Mechanics reach the top pin of a pallet truck's lift cylinder through two hand openings in the fork frame's back plate. In service both must be closed, so that neither fingers nor wrapping film get into the lift. Sizes in mm from the point midway between the openings.
- Openings: 86 wide, 80 high, centred at x ±92.
- Threads in the plate: M6 at x ±120, z ±51, for button-head screws.
- Room: two posts stand at x ±145; the load stops 50 in front of the plate.
- No load beyond a knock from a carton.
- Indoors; taken off with one hand tool; 300 a year.

One cover over both openings means four screws instead of eight and one piece to put down. It only has to keep things out, so 2 mm DC01 sheet is enough, cut by laser and powder coated. It stays flat and needs no bending.

The openings reach x ±135 and the posts begin at ±145. At 280 wide the hatch laps each opening by 5 mm and leaves 5 to the posts. It is 124 high, which gives 11 mm from the screws' centres to the edge. The holes are 6.6 for M6, so the hatch drops on without being lined up exactly. Corners are rounded to R6 for the hand that lifts it off.

CAD program (OpenSCAD, mm):

```openscad
// Back hatch, drawn lying flat about the point midway between the openings:
// its y runs along the brief's z, and its face at z = 0 lies on the back plate.

$fn = 96;

function corners(u, v) = [for (a = [-1, 1], b = [-1, 1]) [a * u, b * v]];

HATCH_SIZE = [280, 124];
HATCH_T = 2;
HATCH_R = 6;
HATCH_SCREWS = corners(120, 51);
FREE_HOLE = 6.6;  // M6
eps = 0.01;

module hole(places, d, long) {
    for (at = places)
        translate([at[0], at[1], -eps])
            cylinder(d = d, h = long + 2 * eps);
}

module window(size, r) {
    offset(r = r)
        square([size[0] - 2 * r, size[1] - 2 * r], center = true);
}

module plate() {
    difference() {
        linear_extrude(height = HATCH_T)
            window(HATCH_SIZE, HATCH_R);
        hole(HATCH_SCREWS, FREE_HOLE, HATCH_T);
    }
}

plate();
```
